A servo motor turns a robot's forearm through this pinion. Distances run from the motor's mounting face into the gear room.

- Motor shaft: 24 mm, from 5 to 50 mm, with an 8 × 7 mm key. A 32 mm shoulder ends at 5 mm. The motor must pull out without opening the gear room.
- Driven wheel: module 2, 90 teeth, 20°, from 99 to 117 mm, at 135 mm centres.
- Bearings: bore 45 from 14 to 21 mm, bore 40 from 122 to 129 mm. A spring under the second pushes the pinion toward the motor with 100 N.
- A 45 mm lip seal runs from 6 to 14 mm. Oil must not reach the motor.
- Room round the teeth: 106 mm across.
- Torque 10 N m, peak 28 N m; up to 4,500 rpm.
- Quantity: 30 a year.

The wheel and the centre distance leave no choice: 45 teeth of module 2. At 4,500 rpm they run at 21 m/s, so 16MnCr5 is hobbed, case-hardened and ground on the flanks. The peak tooth force is only 28 / 0.045 = 620 N.

The pinion is a long sleeve on its own two bearings, and the motor's shaft merely plugs into it. Its end face rests on the motor's shoulder at 5 mm, where the spring holds it. The teeth are 20 mm wide, 1 mm more than the wheel on each side.

Beyond the motor shaft the 24 mm bore opens to 32 mm. The keyway reaches 15.3 mm from the axis, inside that larger bore, so the broach can pass right through. A press-in cap can then shut the far end against oil. The hub is ground to 45 mm for seal and bearing, and the nose to 40 mm for a press fit.

The hub's motor end is a smooth taper from 41.5 to 45 mm across, 4 mm long. A chamfer of only 0.5 mm would leave the end face 44 mm across, 2.5 mm too wide: the seal's lip could catch and tear on it when the two are put together, and oil would then reach the motor. The taper ends 9 mm from the motor's face, short of where the lip runs.

CAD program (FreeCAD, mm):

```python
"""Roll pinion. z = 0 on the motor's mounting face, and the gear room lies toward -z.

PINION_NOSE and ROLL_DRIVE's wheel and face count toward the motor, whose face lies at 225.
"""

import math
import FreeCAD as App
import Part
from FreeCAD import Vector

LEAD_IN = 0.5
GROUND = {12: 12.009, 15: 15.011, 17: 17.011, 30: 30.017, 40: 40.02, 45: 44.985, 60: 59.98, 70: 69.98, 32: 32.01, 35: 34.988, 47: 47.01, 62: 62.01, 110: 109.98, 125: 124.98}  # bearing seats: m5 and M6 where a ring is pressed, g6 and H6 where it slides
KEYS = {15: (5, 5, 3), 16: (5, 5, 3), 20: (6, 6, 3.5), 24: (8, 7, 4), 28: (5, 5, 3), 30: (5, 5, 3), 32: (10, 8, 5), 40: (8, 7, 4)}  # DIN 6885 by shaft: width, height, depth in the shaft; 28, 30 and 40 are hollow and take smaller keys


def polar(r, angle):
    return Vector(r * math.cos(math.radians(angle)), r * math.sin(math.radians(angle)), 0)


WRIST_MOTOR = dict(square=130, corner=39, plate=12, pilot=110, circle=145, screw=8, body=168, cap=27, shaft=24, reach=50, end=10, rotor=70, sockets={23: -20, 17: 22})
WRIST_MODULE = 2
WRIST_PINION = 45
BACKLASH = 0.15
NOSE_BEARING = (40, 52, 7)
STALK_BEARING = (45, 58, 7)
PINION_NOSE = 96
PINION_CAP = (32, 7)
ROLL_DRIVE = dict(angle=270, face=225, wheel=108, key=270, sockets=0)
WHEEL_WIDE = 18
PINION_HUB = STALK_BEARING[0]
SEAL_TAPER = (41.5, 4)  # diameter at the hub's end, and length; it leads the seal's lip onto the hub


def turned(*corners, edge=LEAD_IN):
    """Revolves (diameter, z) corners, outside upward, about z. Square outer corners get a chamfer; a third number, 0, keeps one sharp."""
    points = [Vector(c[0] / 2, 0, c[1]) for c in corners]
    profile = []
    for before, point, after, corner in zip(points[-1:] + points, points, points[1:] + points[:1], corners):
        into, out = point - before, after - point
        square = abs(into.dot(out)) < 1e-6 and into.cross(out).y < 0
        if square and len(corner) == 2 and min(into.Length, out.Length) > 2 * edge:
            profile += [point - into * (edge / into.Length), point + out * (edge / out.Length)]
        else:
            profile.append(point)
    face = Part.Face(Part.makePolygon(profile + profile[:1]))
    return face.revolve(Vector(0, 0, 0), Vector(0, 0, 1), 360)


def steps(*runs):
    """Corners of a stepped diameter from (diameter, from, to) runs."""
    return [(d, z) for d, *ends in runs for z in ends]


def hub_keyway(bore, z0, z1):
    wide, high, deep = KEYS[bore]
    return Part.makeBox(bore / 2 + high - deep + 0.3, wide, z1 - z0, Vector(0, -wide / 2, z0))


def flank(module, teeth, radius):
    """Half the angle of an involute tooth at a radius, 20 degrees pressure angle."""
    pitch, pressure = module * teeth / 2, math.radians(20)
    roll = math.acos(min(pitch * math.cos(pressure) / radius, 1))
    return (math.pi * module / 2 - BACKLASH) / (2 * pitch) + math.tan(pressure) - pressure - math.tan(roll) + roll


def spur_teeth(module, teeth, bore, z0, z1):
    """A toothed ring; one tooth stands on +x."""
    pitch = module * teeth / 2
    radii = (pitch - 1.25 * module, pitch - 0.1 * module, pitch + module)
    angles = [math.degrees(flank(module, teeth, r)) for r in radii]
    edges = []
    for k in range(teeth):
        turn = 360 * k / teeth
        right, left = ([polar(r, turn + side * a) for r, a in zip(radii, angles)] for side in (-1, 1))
        following = polar(radii[0], 360 * (k + 1) / teeth - angles[0])
        edges += [
            Part.Arc(*right).toShape(),
            Part.Arc(right[2], polar(radii[2], turn), left[2]).toShape(),
            Part.Arc(*left[::-1]).toShape(),
            Part.LineSegment(left[0], following).toShape(),
        ]
    rim = Part.Face(Part.Wire(edges)).extrude(Vector(0, 0, z1 - z0))
    rim.translate(Vector(0, 0, z0))
    return rim.cut(Part.makeCylinder(bore / 2, z1 - z0 + 2, Vector(0, 0, z0 - 1)))


nose, low, floor, end = PINION_NOSE - ROLL_DRIVE["face"], ROLL_DRIVE["wheel"] - 1 - ROLL_DRIVE["face"], -WRIST_MOTOR["reach"] - 1, -5
shoulder, high = nose + NOSE_BEARING[2], low + WHEEL_WIDE + 2

pinion = turned(
    *steps((GROUND[NOSE_BEARING[0]], nose, shoulder), (44, shoulder, low), (GROUND[PINION_HUB], low, end - SEAL_TAPER[1])),
    (SEAL_TAPER[0], end),
    (WRIST_MOTOR["shaft"], end),
    (WRIST_MOTOR["shaft"], floor, 0),
    *steps((PINION_CAP[0], floor, nose)),
)
pinion = pinion.cut(hub_keyway(WRIST_MOTOR["shaft"], floor, 0))
pinion = pinion.fuse(spur_teeth(WRIST_MODULE, WRIST_PINION, NOSE_BEARING[0], low, high)).removeSplitter()

result = pinion
Part.show(result)
```
